On a trailer-frame bracket, a yoke swings up to tension a chain. The clevis holds the yoke's two pivots. Coordinates are from the bracket's inside top corner, x outboard, z up.

- It is welded to a flat vertical face at x = 6, 110 mm wide.
- Yoke: 82 mm wide outside, turning on rivets at x = 63.5, z = −49. The rivets' 12 mm tails are set on the clevis's outside.
- With the yoke shut, a clip of 3 mm wire passes through clevis and yoke at x = 54, z = −21. Its hump closes round the edges of both, so the clevis's top edge may lie no more than 6 mm above the hole's centre.
- A stop, 18 × 12 mm, is welded inside each side near x = 31, z = −57.
- Load: 3,000 N down at the pivots, shared by both.
- Two screw heads on the bracket's face, at z = −86, stay accessible.

Powder coated with the bracket; 20,000 a year.

Two pivots and a flat mounting face make a U: a web on the bracket and two ears. It is pierced, notched and bent from 6 mm S355 in a progressive die, which pays at 20,000 a year.

The ears stand 84 mm apart and leave the yoke 1 mm each side. At 96 mm overall, the clevis has 7 mm of face beside it for the welds. It spans z = −15 to −66, well above the screw heads.

At the root, two ears 51 mm deep carry 3,000 N × 57.5 mm = 173 Nm at about 33 MPa. Each ear is rounded at 17 mm about its 12.4 mm rivet hole, so nearly 11 mm of metal remains there. The clip's holes are 5 mm, narrower than the plate is thick, and leave 3.5 mm to the top edge. A punch that thin would soon break, so these holes are drilled after bending.

A 14 mm hole in the web locates the strip in the die and later takes a plug weld. The 7 mm inside bends are tight for 6 mm plate, so the steel must be of cold-forming quality.

The part in FreeCAD (millimetres):

```python
"""Ear clevis."""

import math

import FreeCAD as App
import Part
from FreeCAD import Vector

SHEET = 6
BEND_R = 7
EAR_GAP, EAR_TOP, EAR_FOOT, EAR_CORNER, EAR_SWEEP, EAR_EDGE = 84, -15, -66, 70, 75, 4
PLUG_HOLE, PLUG_Z = 14, (EAR_TOP + EAR_FOOT) / 2  # pilots the blank in the die, then takes a plug weld
PIVOT_X, PIVOT_Z, LOCK_X, LOCK_Z = 63.5, -49, 54, -21
LOCK_HOLE = 5
EAR_HOLE = 12.4


def eye_point(sweep):
    """A point on the eye's edge, sweep degrees round the pivot from the foot."""
    radius, angle = PIVOT_Z - EAR_FOOT, math.radians(sweep - 90)
    return Vector(PIVOT_X + radius * math.cos(angle), 0, PIVOT_Z + radius * math.sin(angle))


def edges_at(shape, *middles):
    """The edges of shape that have their middle at one of the given points."""
    return [e for e in shape.Edges if any(e.CenterOfMass.distanceToPoint(m) < 1e-4 for m in middles)]


# the ear's outline, as wide as the bent U
half_width = EAR_GAP / 2 + SHEET
corner = Vector(EAR_CORNER, 0, EAR_TOP)
foot = Vector(PIVOT_X, 0, EAR_FOOT)
eye_end = eye_point(EAR_SWEEP)

# the front arc leaves the eye tangentially, so its centre is in line with the pivot
inward = (Vector(PIVOT_X, 0, PIVOT_Z) - eye_end).normalize()
chord = corner - eye_end
front_r = chord.dot(chord) / (2 * chord.dot(inward))
front_centre = eye_end + inward * front_r
front_middle = front_centre + ((eye_end + corner) * 0.5 - front_centre).normalize() * front_r

straights = Part.makePolygon([corner, Vector(SHEET, 0, EAR_TOP), Vector(SHEET, 0, EAR_FOOT), foot])
eye = Part.Arc(foot, eye_point(EAR_SWEEP / 2), eye_end).toShape()
front = Part.Arc(eye_end, front_middle, corner).toShape()
outline = Part.Face(Part.Wire(straights.Edges + [eye, front]))
outline.translate(Vector(0, -half_width, 0))
clevis = outline.extrude(Vector(0, 2 * half_width, 0))

clevis = clevis.makeFillet(EAR_EDGE, edges_at(clevis, corner))
clevis = clevis.makeFillet(
    BEND_R + SHEET,
    edges_at(clevis, Vector(SHEET, -half_width, PLUG_Z), Vector(SHEET, half_width, PLUG_Z)),
)

# the inside of the U
inside = Part.makeBox(2 * PIVOT_X, EAR_GAP, EAR_TOP - EAR_FOOT, Vector(2 * SHEET, -EAR_GAP / 2, EAR_FOOT))
inside = inside.makeFillet(
    BEND_R,
    edges_at(inside, Vector(2 * SHEET, -EAR_GAP / 2, PLUG_Z), Vector(2 * SHEET, EAR_GAP / 2, PLUG_Z)),
)
clevis = clevis.cut(inside)

for x, z, d in ((PIVOT_X, PIVOT_Z, EAR_HOLE), (LOCK_X, LOCK_Z, LOCK_HOLE)):
    clevis = clevis.cut(Part.makeCylinder(d / 2, 2 * EAR_GAP, Vector(x, -EAR_GAP, z), Vector(0, 1, 0)))
clevis = clevis.cut(Part.makeCylinder(PLUG_HOLE / 2, 3 * SHEET, Vector(0, 0, PLUG_Z), Vector(1, 0, 0)))

result = clevis
Part.show(result)
```
